A 40 kg skid-steered robot needs wheel rims, 400 a year. Measure along the axle from the hub's face, outward positive.

The hub offers a 25.95 mm pilot and five M6 threads on a 43 circle. A 2 mm steel ring, 59 in diameter, goes under the screw heads. Behind the face, the hub and its bearing housing take up 58 mm in diameter.

The tyre is solid and glued on. It wants a seat 142 in diameter from -32 to +4, between flanges 150 in diameter. The rim may not stand outside the tyre's side at +10.

Each wheel carries 100 N. In turns the floor pushes 80 N sideways at a radius of 105. The drive peaks at 16 N m. Wet, gritty yards. Keep it light, and don't turn most of a billet into chips.

The rim has to reach back over the hub, so it becomes a dish: a 6 mm disc on the outside and a 4 mm wall running inward. Cut from bar, about four fifths would be chips. A356 is sand cast close to shape, face up, then turned where tyre and hub fit. The inside keeps 2° of draft, and a 4 mm fillet joins wall and disc.

The rim is 44 wide, from -36 to +8, with 4 mm flanges beside the tyre's seat. In the middle, a recess 60 in diameter takes the steel ring and leaves 5 mm of metal under it. The 26 mm bore centres the wheel; five 6.6 mm holes pass the screws.

Five oval windows, 44 x 17, save mass. The spokes between them are about 23 x 6. Side push and weight together make 80 x 0.105 + 100 x 0.019 = 10.3 N m; even if one spoke took it all, that is 75 MPa. The rim is tumbled and powder coated, with the bore and the two clamped faces masked: a coat of 0.08 would take 0.16 off the bore, which has only 0.05 of play on the pilot, and it would creep under the screws' load.

The model, in FreeCAD:

```python
"""Rim. z runs outward along the axle, and the hub's face lies at z = 85."""

import FreeCAD as App
import Part
from FreeCAD import Vector
from math import hypot, radians, tan

SIDES = (1, -1)
CLEAR = {3: 3.4, 4: 4.5, 5: 5.5, 6: 6.6}
LEAD_IN = 0.5
RIM_D, RIM_SEAT_D, RIM_IN, RIM_FACE, RIM_FLANGE = 150, 142, 49, 93, 4
RIM_WALL, RIM_DISC, RIM_DRAFT, RIM_RECESS_D, RIM_RECESS = 4, 6, 2, 60, 90
RIM_WINDOWS = 5
RIM_WINDOW_R = 52
RIM_WINDOW_L = 44
RIM_WINDOW_W = 17
WHEEL_PCD = 43
HUB_PILOT_D = 26  # the rim's bore; the pilot itself is 0.05 smaller
HUB_FACE = 85


def ring_of(shape, radius, count):
    """Copies of a shape, spaced evenly on a circle around the axle."""
    first = shape.translated(Vector(radius, 0, 0))
    return [first.rotated(Vector(0, 0, 0), Vector(0, 0, 1), k * 360 / count) for k in range(count)]


def chamfered(profile):
    """A turned profile of (diameter, z) or (diameter, z, chamfer), with its chamfers worked in."""
    points = []
    for before, (d, z, *size), after in zip([profile[-1], *profile], profile, [*profile[1:], profile[0]]):
        for other in (before, after) if size else ():
            share = size[0] / hypot((other[0] - d) / 2, other[1] - z)
            points.append((d + (other[0] - d) * share, z + (other[1] - z) * share))
        points += [] if size else [(d, z)]
    return points


def turned(profile):
    points = [Vector(d / 2, 0, z) for d, z in chamfered(profile)]
    half_section = Part.Face(Part.makePolygon([*points, points[0]]))
    return half_section.revolve(Vector(0, 0, 0), Vector(0, 0, 1), 360)


RIM_INSIDE_D = RIM_SEAT_D - 2 * RIM_WALL
RIM_BACK = RIM_FACE - RIM_DISC
RIM_PROFILE = [
    (RIM_INSIDE_D, RIM_IN), (RIM_D, RIM_IN, 1), (RIM_D, RIM_IN + RIM_FLANGE), (RIM_SEAT_D, RIM_IN + RIM_FLANGE), (RIM_SEAT_D, RIM_FACE - RIM_FLANGE), (RIM_D, RIM_FACE - RIM_FLANGE),
    (RIM_D, RIM_FACE, 1), (RIM_RECESS_D, RIM_FACE, LEAD_IN), (RIM_RECESS_D, RIM_RECESS), (HUB_PILOT_D, RIM_RECESS), (HUB_PILOT_D, HUB_FACE, LEAD_IN),
    (RIM_RECESS_D + 4, HUB_FACE), (RIM_RECESS_D + 12, RIM_BACK), (RIM_INSIDE_D - 2 * (RIM_BACK - RIM_IN) * tan(radians(RIM_DRAFT)), RIM_BACK),
]
RIM_FILLET, RIM_WINDOW_END_R = 4, 5.5


def rim_windows():
    """Five ovals, each of two long arcs and two round ends."""
    end = RIM_WINDOW_L / 2 - RIM_WINDOW_END_R
    rise = RIM_WINDOW_W / 2 - RIM_WINDOW_END_R
    offset_x = (end**2 - rise**2) / (2 * rise)
    touch = Vector(0, end, 0) + Vector(offset_x, end, 0).normalize() * RIM_WINDOW_END_R
    edges = []
    for side in SIDES:
        start = Vector(side * touch.x, -side * touch.y, 0)
        middle = Vector(side * touch.x, side * touch.y, 0)
        finish = Vector(-side * touch.x, side * touch.y, 0)
        edges.append(Part.Arc(start, Vector(side * RIM_WINDOW_W / 2, 0, 0), middle).toShape())
        edges.append(Part.Arc(middle, Vector(0, side * RIM_WINDOW_L / 2, 0), finish).toShape())
    oval = Part.Face(Part.Wire(edges))
    return ring_of(oval.extrude(Vector(0, 0, 2 * RIM_FACE)), RIM_WINDOW_R, RIM_WINDOWS)


rim = turned(RIM_PROFILE)
back_edges = [e for e in rim.Edges if isinstance(e.Curve, Part.Circle) and abs(e.Curve.Center.z - RIM_BACK) < 0.1]
rim = rim.makeFillet(RIM_FILLET, [max(back_edges, key=lambda e: e.Curve.Radius)])
rim = rim.cut(rim_windows())

screw_hole = Part.makeCylinder(CLEAR[6] / 2, RIM_RECESS - HUB_FACE, Vector(0, 0, HUB_FACE))
rim = rim.cut(ring_of(screw_hole, WHEEL_PCD / 2, RIM_WINDOWS))

result = rim
Part.show(result)
```
